- Carries a compressor's motor, air end and oil sump as one unit on rubber mounts. 400 a year.
- Datum: middle of the four mounts, on their tops, 40 above the deck; x right, y rear.
- Mounts: 50 in diameter, M10 threads, at (±240, ±335).
- M10 screws from above, with no access below:
  - motor slide (166, 40), (−117, 100), (−117, 300);
  - air end (63 and 191, −80 and −317);
  - sump (−62 and −258, −92 and −288).
- Belt guard, M6: from above at (248, −260 and 280); from the right at x 290 and the same y, 18 below the datum.
- A fixed valve, 35 across, rises through at (0, −20).
- Load: about 160 kg, plus 1,200 N of belt pull between motor and air end, acting 144 above the part at the motor and 80 at the air end.
- Room: x ±300, y ±390. The sump runs at 100 °C.

The belt pull tries to fold this part between motor and air end, so stiffness decides its form. A tray of 5 mm S235 with 35 mm rims turned down is some 18 times stiffer in bending than the same plate left flat. Laser and brake make it without tooling.

It is 580 × 750, which covers every foot and puts the right rim at x 290, where the guard's skirt is screwed on. The rims end 10 mm above the deck, so the unit can move on its rubber.

Eleven holes of 12.5 take weld nuts, because nobody can hold a nut underneath. The guard's M6 threads are tapped straight into the 5 mm sheet.

The 70 mm hole leaves 17 mm round the valve, which stands still while the subframe shakes.

The part in build123d (millimetres):

```python
"""Subframe. Its top lies on z = 0."""

from math import pi, sqrt
from build123d import *

X, Y, Z, ORIGIN = Vector(1, 0, 0), Vector(0, 1, 0), Vector(0, 0, 1), Vector(0, 0, 0)
SIDES = (1, -1)
M6 = (6, 1)
CLEAR = {4: 4.5, 6: 6.6, 8: 9, 10: 11, 12: 14}
WELD_NUT_HOLE = 12.5  # DIN 929 M10
INLET_Y = 620
DECK_Z = 720
POSTS = [(s, e) for e in SIDES for s in SIDES]  # right or left, front or rear
MOUNT_H, MOUNTS = 40, [(s * 240, y) for y in (305, 975) for s in SIDES]
SUB_W, SUB_D, SUB_Y, SUB_T, SUB_RIM = 580, 750, 640, 5, 35
SUB_Z = DECK_Z + MOUNT_H + SUB_T
AIR_END_H = 80
AIR_END = Vector(50, 470, SUB_Z + AIR_END_H)  # the male rotor's axis at the discharge face
BELT_L = 1232
MOTOR_PULLEY_D = 180
ROTOR_PULLEY_D = 125
BELT_SPAN = BELT_L / 4 - pi * (MOTOR_PULLEY_D + ROTOR_PULLEY_D) / 8
BELT_CENTRES = BELT_SPAN + sqrt(BELT_SPAN**2 - (MOTOR_PULLEY_D - ROTOR_PULLEY_D) ** 2 / 8)
SLIDE_T = 12
MOTOR_H = 132
BELT_RISE = SLIDE_T + MOTOR_H - AIR_END_H
MOTOR = Vector(200, AIR_END.Y + sqrt(BELT_CENTRES**2 - BELT_RISE**2), AIR_END.Z + BELT_RISE)  # the shaft's shoulder
SLIDE_SCREWS = [(-34, -160), *((-317, s * 100) for s in SIDES)]  # one in front of the motor, open from above; two at its free end, behind the left door
SLIDE = Vector(MOTOR.X, MOTOR.Y, SUB_Z)
GUARD = Vector(206, 650, SUB_Z)
GUARD_H = 255
GUARD_LIP = 30
GUARD_D = SUB_W / 2 - GUARD.X
GUARD_SCREW_Y = 270
GUARD_FLOOR_SCREWS, GUARD_ROOF_SCREWS, GUARD_SKIRT_SCREWS = ([Vector(x, s * GUARD_SCREW_Y, z) for s in SIDES]
                                                             for x, z in ((GUARD_D / 2, 0), (GUARD_D - GUARD_LIP / 2, GUARD_H), (GUARD_D, 12 - SUB_RIM)))
HOUSING_L = 154
AIR_END_FOOT_W = 28
AIR_END_FOOT_YS = (90, -147)
AIR_END_FOOT_XS = (AIR_END_FOOT_W / 2 - 1, HOUSING_L - AIR_END_FOOT_W / 2 + 1)
AIR_END_FEET = [(x, y) for x in AIR_END_FOOT_XS for y in AIR_END_FOOT_YS]
SUMP = Vector(-160, 450, SUB_Z)
SUMP_FEET = [(98 * s, 98 * e) for s, e in POSTS]


def seat(at, way=Z, across=None):
    """The place whose z axis points along way, and whose x axis along across."""
    way = Vector(way)
    return Location(Plane(origin=at, z_dir=way, x_dir=across or (Y if abs(way.X) > 0.5 else X - way * way.X)))


def rod(d, at, way, length, mode=Mode.ADD):
    """A cylinder from a point, or from each of a list of points."""
    with Locations(*[seat(p, way) for p in (at if isinstance(at, list) else [at])]):
        Cylinder(d / 2, length, align=(Align.CENTER, Align.CENTER, Align.MIN), mode=mode)


def drill(d, at, way, depth):
    rod(d, at, way, depth, Mode.SUBTRACT)


def folded(line, t, plane, length, r=None):
    """Bent sheet, centred on the plane: line is one face of it, the metal lies to its left, r is the inside radius."""
    r, face = r or t, [Vector(p) for p in line]
    ways = [(b - a).normalized() for a, b in zip(face, face[1:])]
    lefts = [Z.cross(w) for w in (ways[0], *ways, ways[-1])]
    back = [p + (a + b) * (t / (1 + a.dot(b))) for p, a, b in zip(face, lefts, lefts[1:])]
    with BuildSketch(plane) as section:
        Polygon(*face, *back[::-1], align=None)
        for k in range(1, len(face) - 1):
            inner, outer = (back[k], face[k]) if ways[k - 1].cross(ways[k]).Z > 0 else (face[k], back[k])
            for corner, radius in ((inner, r), (outer, r + t)):
                fillet(section.vertices().sort_by_distance(corner)[0], radius)
    extrude(section.sketch, length / 2, both=True)


def tray(w, h, depth, t, place=Location(), r=None):
    """A sheet with four flanges toward +z and relieved corners; its outside lies on z = 0."""
    relief = 2 * ((r or t) + t)
    for span, length, plane in ((w, h, Plane.XZ), (h, w, Plane.YZ)):
        folded([(-span / 2, depth), (-span / 2, 0), (span / 2, 0), (span / 2, depth)], t, Plane(place * plane.location), length - relief, r)


SUB_SCREWS = [at + p for at, holes in ((SLIDE, SLIDE_SCREWS), (AIR_END - Z * AIR_END_H, AIR_END_FEET), (SUMP, SUMP_FEET)) for p in holes]

with BuildPart() as frame:
    tray(SUB_W, SUB_D, SUB_RIM, SUB_T, seat(ORIGIN, -Z))
    for d, places in ((CLEAR[10], MOUNTS), (WELD_NUT_HOLE, SUB_SCREWS)):
        drill(d, [(x, y - SUB_Y, 0) for x, y, *_ in places], -Z, SUB_T)
    drill(70, (0, INLET_Y - SUB_Y, 0), -Z, SUB_T)  # round the receiver's check valve
    for places, way in ((GUARD_FLOOR_SCREWS, -Z), (GUARD_SKIRT_SCREWS, -X)):
        drill(M6[0], [GUARD + p - (0, SUB_Y, SUB_Z) for p in places], way, SUB_T)

result = frame.part
```
